One pin joins a folding lever to the slotted head of its spindle. Distances are along the pin from the middle.

- Spindle cheeks: from 9.0 to 12.4 mm on each side, with 3.1 mm holes.
- Lever lugs between them: from 3.9 to 8.8 mm on each side, also with 3.1 mm holes. The lever swings 35° on the pin.
- A torsion spring with a 5.6 mm bore sits round the middle.
- The pin is pushed in from one side and must not creep or rattle. In service the head sits in a recess, 25.6 mm wide at the pin; after a quarter turn, one end of the pin faces open space.
- Load: up to 3 kN across the pin, from a hard pull on the raised lever, shared by both cheeks.
- Indoor use; 12,000 a year.

At 3 kN each cheek takes 1.5 kN. Over a 3 mm section of 7.07 mm² that is 212 MPa in shear, with harsher bending on top, so the pin is solid. Case-hardening steel 16MnCr5 gives a hard surface for the swinging lever over a tough core. The bending strength still has to be tested.

The blank is cold headed from wire, which suits the volume and wastes nothing. The plain part is 3 mm, leaving 0.1 mm of play in the lugs.

The last 2.4 mm is knurled to 3.2 mm, 0.1 mm over the hole, and grips one cheek only. It is at the end that goes in last, so it never passes through the lever. At 24 mm the pin ends about flush with both cheeks, and until the head is turned the recess wall blocks its way out should the knurl loosen. Small chamfers lead it in.

CAD program (OpenSCAD, mm):

```openscad
// Hinge pin.

$fn = 96;

PIN_D = 3;
PIN_L = 24;
KNURL_D = 3.2;
KNURL_L = 2.4;
PIN_PROFILE = [
    [0, -PIN_L / 2],
    [PIN_D / 2 - 0.3, -PIN_L / 2],
    [PIN_D / 2, 0.5 - PIN_L / 2],
    [PIN_D / 2, PIN_L / 2 - KNURL_L - 0.3],
    [KNURL_D / 2, PIN_L / 2 - KNURL_L],
    [KNURL_D / 2, PIN_L / 2 - 0.3],
    [KNURL_D / 2 - 0.3, PIN_L / 2],
    [0, PIN_L / 2]
];

rotate_extrude()
    polygon(PIN_PROFILE);
```
